When a compass is shut, a rubber thimble rises under this part, which must then raise the dial's hub off its pivot, and on opening push the thimble back against up to 0.9 N. Taking the dial's axis and the floor of the copper cup as datum, the thimble pushes up at x = 4.5, the hub's underside is a ring of 2.5 mm bore and 4.8 mm diameter that must go from z = 2.9 to 3.7, the pivot between them is 1.2 mm thick, and two 1.5 mm rivets are available at x = 16, y = ±3.4. It works dry in a closed capsule from -30 to +60 °C, must not be magnetic, and is needed 120,000 times a year.

One leaf can be lever, hinge and return spring at once, which leaves no loose joint in the capsule. It is blanked and bent from spring-temper phosphor bronze, 0.15 mm thick.

The bending starts at x = 13.8 and runs on along the leaf, so the hub's end moves further than the 13.8 / 9.3 = 1.5 times of a stiff lever hinged there. For each millimetre that the thimble rises, the tapered leaf tilts by about 0.17 at x = 4.5, so the hub's end moves 1 + 4.5 x 0.17 = 1.8 times as far as the thimble. The leaf tapers from 14 mm wide at that root to 6 mm at the pad, which spreads the stress along it. A 0.6 mm step lifts the root off the floor. The pad lies flat under the hub when raised, and its 2.6 mm hole clears the pivot.

The root is bent further than it sits, to press the thimble down. That force is estimated at 2.5 N raised and 1.0 N with the dial free, and is to be tested. At 2.5 N the root sees 2.5 x 9.3 / 0.0525 = 440 MPa.

The model, in FreeCAD:

```python
"""Lifter."""

import math

import FreeCAD as App
import Part
from FreeCAD import Vector

EDGE_R = 0.5
CUP_Z = 6.5
CUP_T = 0.8
HUB_Z = 10.2
LIFT = 0.8
LEAF_KNEE, LEAF_ROOT, LEAF_TOE, LEAF_END, LEAF_STEP = 3, 13.8, 14.4, 17.4, 0.6
LEAF_W, LEAF_FOOT_W, LEAF_END_W, LEAF_T, LEAF_R, LEAF_HOLE = 6, 14, 10, 0.15, 0.5, 2.6
TUBE_X = 16
TUBE_Y = 3.4
TUBE_HOLE = 1.6
LEAF_RIVETS = [(TUBE_X, side * TUBE_Y) for side in (-1, 1)]
FLOOR_Z = CUP_Z + CUP_T
LEAF_RISE = HUB_Z + LIFT - LEAF_T - FLOOR_Z


def lifter_path():
    """Middle line of the lifter, from its riveted foot to its pad under the hub."""
    corners = [(LEAF_END, 0), (LEAF_TOE, 0), (LEAF_ROOT, LEAF_STEP), (LEAF_KNEE, LEAF_RISE), (-LEAF_W / 2, LEAF_RISE)]
    points = [Vector(x, 0, z + LEAF_T / 2) for x, z in corners]
    radius = LEAF_R + LEAF_T / 2
    edges = []
    start = points[0]
    for before, corner, after in zip(points, points[1:], points[2:]):
        back = (before - corner).normalize()
        ahead = (after - corner).normalize()
        half_angle = back.getAngle(ahead) / 2
        setback = radius / math.tan(half_angle)
        arc_start = corner + back * setback
        arc_end = corner + ahead * setback
        arc_middle = corner + (back + ahead).normalize() * (radius / math.sin(half_angle) - radius)
        edges.append(Part.LineSegment(start, arc_start).toShape())
        edges.append(Part.Arc(arc_start, arc_middle, arc_end).toShape())
        start = arc_end
    edges.append(Part.LineSegment(start, points[-1]).toShape())
    return Part.Wire(edges)


half = [(-LEAF_W / 2, LEAF_W / 2), (LEAF_KNEE + EDGE_R, LEAF_W / 2), (LEAF_ROOT - EDGE_R, LEAF_FOOT_W / 2),
        (LEAF_TOE + EDGE_R, LEAF_FOOT_W / 2), (LEAF_END, LEAF_END_W / 2)]
points = [Vector(x, y, 0) for x, y in [(x, -y) for x, y in half] + half[::-1]]
outline = Part.Face(Part.makePolygon(points + points[:1])).extrude(Vector(0, 0, 2 * LEAF_RISE))
holes = [Part.makeCylinder(LEAF_HOLE / 2, 2 * LEAF_RISE)]
holes += [Part.makeCylinder(TUBE_HOLE / 2, 2 * LEAF_RISE, Vector(x, y, 0)) for x, y in LEAF_RIVETS]
for hole in holes:
    outline = outline.cut(hole)

section = Part.makePolygon([
    Vector(LEAF_END, -LEAF_FOOT_W / 2, 0),
    Vector(LEAF_END, LEAF_FOOT_W / 2, 0),
    Vector(LEAF_END, LEAF_FOOT_W / 2, LEAF_T),
    Vector(LEAF_END, -LEAF_FOOT_W / 2, LEAF_T),
    Vector(LEAF_END, -LEAF_FOOT_W / 2, 0),
])
leaf = lifter_path().makePipeShell([section], True, False).common(outline).removeSplitter()

result = leaf
Part.show(result)
```
